Two of these go in each small robot arm, so 600 a year. One swings the upper arm and the other a crank; each is the belt wheel fixed to its link's hub.

Datum is the hub face on the M6 shoulder axle. The hub has a 12.97 mm bore. Four M3 x 12 countersunk thread-forming screws, on a 10.5 mm radius, must enter it by 6 mm. Opposite, a fixed boss stands 8.2 mm from the hub face. In that gap your part also holds an F686 bearing (6 x 13 x 5, flange 15 x 1) with its flange toward the boss. An 8 mm spacer tube runs along the axle from that bearing into the hub.

The 6 mm GT2 belt, 200 mm long, is centred 3.5 mm from the hub face and gives 4.5 to 1 from 20 teeth, 38.3 mm away. Peak torque is 1.3 N m. Two motor screws hide behind the rim, 27.6 mm from the axle, and a 2 mm key must get to them.

Of the 8.2 mm gap the bearing flange takes 1 mm. A 7 mm wheel leaves 0.2 mm for fitting, and puts the belt in its middle. It has 90 teeth, with a 3 mm slot in place of one of them for the key.

PLA, printed axis upright with the outer face on the bed, gives even teeth. The bearing seat opens downward there. Above its 4.8 mm depth the bore closes in a 45 degree cone to 9 mm, which prints without support and clears the spacer. The seat is then reamed from the outer face.

A 12.6 mm pilot, 1.5 mm long, only leads the wheel into the hub's bore, with 0.37 mm of play. A 6 mm pin through the wheel's and the hub's bearings centres it while the screws are tightened. On the axle these bearings take the belt's pull, so the screws carry little but torque: 1.3/(4 × 0.0105) = 31 N each. Their heads start 1 mm below the face, which gives the 6 mm of thread. Four windows between 12 and 22 mm radius take out about 3 cm³.

CAD program (FreeCAD, mm):

```python
"""Arm pulley.

z = 0 is the outer face, toward the boss; the face on the hub is at z = 7, and the pilot goes on to 8.5.
x points along the link, so that its swing brings the key slot over both motor screws.
"""

import FreeCAD as App
import Part
from FreeCAD import Vector
from math import cos, pi, radians, sin

seat_d = 12.97
lead_in = 0.4
m3_clear = 3.4
m3_sink_d = 5.6
m3_head_room = 6.4
slip = 0.4
bearing_d = 13
belt_pitch = 2
belt_line = 0.254
groove_d = 1.2
groove_depth = 0.76
big_teeth = 90
big_r = big_teeth * belt_pitch / 2 / pi - belt_line
pulley_t, window_r, window_angle, pulley_screw_r = 7, (12, 22), 36, 10.5
pilot_h, pilot_bore, pulley_seat_l, pulley_sink = 1.5, 9, 4.8, 1
key_slot_w = 3
key_slot_r = 26.5
arm_key_slot = 134
Z = Vector(0, 0, 1)


def polar(r, angle):
    return Vector(r * cos(radians(angle)), r * sin(radians(angle)), 0)


def prism(curves, height):
    """A solid along z, from the closed outline of its base."""
    wire = Part.Wire([curve.toShape() for curve in curves])
    return Part.Face(wire).extrude(Z * height)


def turned(corners):
    """A solid of revolution about z, from its (r, z) corners."""
    points = [Vector(r, 0, z) for r, z in corners]
    face = Part.Face(Part.makePolygon(points + points[:1]))
    return face.revolve(Vector(0, 0, 0), Z, 360)


def slot(r, angle, length, width, height):
    """The room of a radial slot along z, with its middle at r and its length between the end centres."""
    x0, x1, y = r - length / 2, r + length / 2, width / 2
    a, b, c, d = Vector(x0, -y, 0), Vector(x1, -y, 0), Vector(x1, y, 0), Vector(x0, y, 0)
    room = prism([
        Part.LineSegment(a, b),
        Part.Arc(b, Vector(x1 + y, 0, 0), c),
        Part.LineSegment(c, d),
        Part.Arc(d, Vector(x0 - y, 0, 0), a),
    ], height)
    return room.rotated(Vector(0, 0, 0), Z, angle)


def key_slot(angle, length):
    """The room of a slot through the rim of a large pulley, along z."""
    return slot(big_r, angle, 2 * (big_r - key_slot_r), key_slot_w, length)


def toothed(r, teeth, height):
    """A GT2 pulley."""
    groove_r = r - groove_depth + groove_d
    grooves = [slot(groove_r, 360 / teeth * k, groove_d, groove_d, height) for k in range(teeth)]
    return Part.makeCylinder(r, height).cut(grooves)


def window(angle):
    """The room of a window between two spokes."""
    low, high = angle - window_angle / 2, angle + window_angle / 2
    r0, r1 = window_r
    return prism([
        Part.LineSegment(polar(r0, low), polar(r1, low)),
        Part.Arc(polar(r1, low), polar(r1, angle), polar(r1, high)),
        Part.LineSegment(polar(r1, high), polar(r0, high)),
        Part.Arc(polar(r0, high), polar(r0, angle), polar(r0, low)),
    ], pulley_t)


pulley_screws = [polar(pulley_screw_r, 45 + 90 * k) for k in range(4)]

pulley = toothed(big_r, big_teeth, pulley_t)
pulley = pulley.cut(key_slot(arm_key_slot, pulley_t))
pulley = pulley.cut([window(90 * k) for k in range(4)])

# pilot in the link's bearing bore
top = pulley_t + pilot_h
pilot = Part.makeCylinder((bearing_d - slip) / 2, top)
pilot = pilot.makeChamfer(lead_in, [e for e in pilot.Edges if e.BoundBox.ZMin > pulley_t])
pulley = pulley.fuse(pilot).removeSplitter()

# seat, then a funnel to the pilot's bore
funnel = (seat_d - pilot_bore) / 2
pulley = pulley.cut(turned([
    (0, 0),
    (seat_d / 2 + lead_in, 0),
    (seat_d / 2, lead_in),
    (seat_d / 2, pulley_seat_l),
    (pilot_bore / 2, pulley_seat_l + funnel),
    (pilot_bore / 2, top),
    (0, top),
]))

# countersunk screws, with their heads below the outer face
screw = turned([
    (0, 0),
    (m3_head_room / 2, 0),
    (m3_head_room / 2, pulley_sink),
    (m3_sink_d / 2, pulley_sink),
    (m3_clear / 2, pulley_sink + (m3_sink_d - m3_clear) / 2),
    (m3_clear / 2, pulley_t),
    (0, pulley_t),
])
pulley = pulley.cut([screw.translated(p) for p in pulley_screws])

result = pulley
Part.show(result)
```
